A 30 cc syringe stands upright in a dispensing robot's holder. This part carries its lower end and lets the needle be brought into line with its neighbour.

Datum: the syringe's axis and the holder's lower face; y points to the holder.

- Barrel: 25 mm across. Its shoulder sits 4 mm below the holder's face. Below that, a cone narrows from 14 to 10 mm across and leads to the needle.
- Holder: its lower face is 24 mm wide, from y = 15 to 23, with M3 threads at x = ±6, y = 19.
- Adjustment: 1 mm each way in y.
- Load: 25 N downward.
- The barrel is dropped in from above, many times a day. Spilt paste is wiped off.

400 needed a year.

The syringe needs a seat that centres it and can be shifted. The ring is milled from 6061 and anodised, which wipes clean.

A 26 mm bore, 4 mm deep, takes the 25 mm barrel loosely, with a 1 mm lead-in for quick loading. The shoulder rests on a 3 mm floor. The 14 mm hole in it matches the top of the nose cone, so the cone does the centring and the bore need not be tight.

A 24 mm wide tab reaches under the holder. Its two slots are 3.4 × 5.4 mm, which gives M3 screws the 1 mm each way.

The screw heads lie in an open rebate 3.5 mm deep, not in counterbores, because the ring must move past them. That leaves 3.5 mm of tab. At the slots 25 N × 19 mm acts on 17.2 × 3.5 mm: about 14 MPa, low for this alloy.

CAD program (CadQuery, mm):

```python
"""Cup ring. The origin is on the syringe's axis, in the ring's underside; the holder's lower face is at z = 7."""

import math
import cadquery as cq

SIDES = (-1, 1)
CLEAR = {3: 3.4, 4: 4.5, 5: 5.5, 6: 6.6, 8: 9}
ARM_Y = -61
BACK_W, BACK_T, BACK_Z, RING_SCREW_X = 24, 8, (-34, 25), 6
SYRINGE_Y = -84
SYRINGE_Z = (-38, 73)
RING_LEAD_IN = 1
CUP_D, CUP_BORE, CUP_T, CUP_HOLE = 30, 26, 7, 14  # the barrel's nose cone centres itself in the hole
CUP_SHIFT, CUP_REBATE_Y = 1, 14.5  # slots bring the two needles into one line

ARM_SINK = 3.5
RING_SCREWS = [(s * RING_SCREW_X, ARM_Y - BACK_T / 2) for s in SIDES]


def ring(d, t):
    """A round about the syringe, with a tab that lies against the holder's lower face."""
    tab = cq.Workplane("XY").box(BACK_W, ARM_Y - SYRINGE_Y, t, centered=(True, False, False))
    return (
        cq.Workplane("XY")
        .circle(d / 2)
        .extrude(t)
        .union(tab)
        .edges("|Z")
        .filter(lambda e: abs(math.hypot(e.Center().x, e.Center().y) - d / 2) < 0.01 and abs(e.Center().y) > 0.01)
        .fillet(3.2)
    )


cup = (
    ring(CUP_D, CUP_T)
    .faces(">Z")
    .workplane(origin=(0, 0, 0))
    .cboreHole(CUP_HOLE, CUP_BORE, BACK_Z[0] - SYRINGE_Z[0])
    .faces(">Z")
    .edges(cq.selectors.NearestToPointSelector((0, 0, CUP_T)))
    .chamfer(RING_LEAD_IN)
)

rebate = (
    cq.Workplane("XY")
    .box(CUP_D, ARM_Y - SYRINGE_Y - CUP_REBATE_Y, ARM_SINK, centered=(True, False, False))
    .translate((0, CUP_REBATE_Y, 0))
)
slots = (
    cq.Workplane("XY")
    .pushPoints([(x, y - SYRINGE_Y) for x, y in RING_SCREWS])
    .slot2D(CLEAR[3] + 2 * CUP_SHIFT, CLEAR[3], 90)
    .extrude(CUP_T)
)

result = cup.cut(rebate).cut(slots)
```
